Driven by a two-start hourglass worm at 15:1, this wheel passes 450 N m to an upright shaft, in either direction. The worm's axis is 101.6 mm from the wheel's, in its middle plane; its pitch line is an arc of 81.8 mm radius about the wheel's axis, its crests lie at 78.1 mm and its roots at 86.4 mm, its flanks are tangent to a circle of 33 mm radius, and its thread takes 45% of the pitch over 24° each side. The steel shaft's seat is 110.1 mm, with a 28 mm wide key whose top stands 61 mm from the axis, between a 122 mm shoulder and a 122 mm spacer 35 mm below and above the middle plane. Surfaces slide at 3.8 to 5 m/s in oil at up to 125 °C, and the wheel enters through a 180 mm bore. The yearly need is 400.

Sliding at up to 5 m/s under load calls for bronze against steel, so the wheel is CuSn12 throughout. A cast blank is turned, its keyway is broached, and 30 teeth are milled on five axes, since no gear-cutting machine is available.

The rim is hollowed to a 24 mm radius round the worm. Tips at 85.5 mm and roots at 77.2 mm leave 0.9 mm of clearance. The softer bronze gets the larger share of the 17.1 mm pitch: teeth are 8.9 mm thick in the middle plane, after 0.5 mm of backlash. Gaps are cut for a thread reaching 28° each side, longer than the worm's 24°, so teeth enter freely.

The bore is 110 mm, 0.1 mm under the shaft, because bronze outgrows steel when hot. The hub is 70 mm long. At the keyway's corners 14.2 mm of metal remains below the roots, 1.7 times the tooth depth. Tips of 175 mm pass the housing's bore.

The model, in CadQuery:

```python
"""Worm wheel."""

from math import acos, atan2, cos, degrees, hypot, radians, sin, sqrt
import cadquery as cq

CENTRES = 101.6
STARTS, TEETH = 2, 30
RATIO = TEETH / STARTS
PITCH_R, BASE_R = 81.8, 33  # of the wheel; the worm's flanks are tangent to the base circle
ADDENDUM, DEDENDUM, BACKLASH = 3.7, 4.6, 0.5
THREAD_SHARE = 0.45  # of the circular pitch
WRAP, SWEEP = 24, 28  # degrees of wheel to each side: the thread's span, and the longer one that the tooth gaps are cut for
WHEEL_D, WHEEL_FACE, THROAT_R, HUB_D, HUB_HALF = 175, 28, 24, 146, 35
KEY_B = 28
KEY_T2 = 6.4
WHEEL_SEAT_D = 110


def polar(r, angle):
    return r * cos(radians(angle)), r * sin(radians(angle))


def half_thread(r):
    """Half the thickness of the worm's thread, in degrees about the wheel's axis, at r from that axis."""
    return THREAD_SHARE * 180 / TEETH + degrees(acos(BASE_R / r) - acos(BASE_R / PITCH_R))


def gap_edge(r, z):
    """How far the worm's thread sweeps a tooth gap open, in degrees, at radius r and height z of the wheel."""
    swept = []
    for swing in range(-SWEEP, SWEEP + 1, 2):
        reach, along = polar(r, swing)
        across = CENTRES - hypot(CENTRES - reach, z)
        swept.append(swing - degrees(atan2(along, across)) + degrees(atan2(z, CENTRES - reach)) / RATIO + half_thread(hypot(along, across)))
    return max(swept) + degrees(BACKLASH / 2 / r)


def wheel_gap():
    """Two halves, which meet in the straight flank lines of the central plane."""
    reach, along = polar(PITCH_R - DEDENDUM, WRAP)
    sections = []
    for z in (0, 1, 2, 4, 7, 11, 15):
        root, tip = hypot(CENTRES - sqrt((CENTRES - reach) ** 2 - z ** 2), along), WHEEL_D / 2 + 1
        radii = [root + (tip - root) * k / 4 for k in range(5)]
        a, b = [[polar(r, side * gap_edge(r, side * z)) for r in radii] for side in (-1, 1)]
        section = cq.Workplane("XY", origin=(0, 0, z)).spline(a).lineTo(*b[-1]).spline(b[::-1]).close()
        sections.append(section.val())
    half = cq.Workplane(obj=cq.Solid.makeLoft(sections))
    return half.union(half.rotate((0, 0, 0), (1, 0, 0), 180))


def wheel_side():
    """One side of the blank, from the hub's outer edge out to the tips."""
    return [(HUB_D - 2, HUB_HALF), (HUB_D, HUB_HALF - 1), (HUB_D, WHEEL_FACE / 2 + 3), (HUB_D + 6, WHEEL_FACE / 2),
            (WHEEL_D - 10, WHEEL_FACE / 2), (WHEEL_D, WHEEL_FACE / 2 - 3)]


side = [(WHEEL_SEAT_D, HUB_HALF - 1.5), (WHEEL_SEAT_D + 3, HUB_HALF)] + wheel_side()
wheel = (
    cq.Workplane("XZ")
    .polyline([(d / 2, -z) for d, z in side] + [(d / 2, z) for d, z in side[::-1]])
    .close()
    .revolve(360, (0, 0, 0), (0, 1, 0))
)
throat = (
    cq.Workplane("XZ")
    .moveTo(PITCH_R + ADDENDUM + THROAT_R, 0)
    .circle(THROAT_R)
    .revolve(360, (0, 0, 0), (0, 1, 0))
)
gap = wheel_gap().val()
gaps = cq.Workplane("XY").polarArray(0, 0, 360, TEETH).eachpoint(lambda loc: gap.moved(loc))
keyway = cq.Workplane("XY").box(WHEEL_SEAT_D / 2 + KEY_T2, KEY_B, 2 * HUB_HALF, centered=(False, True, True))

result = wheel.cut(throat).cut(gaps).cut(keyway)
```
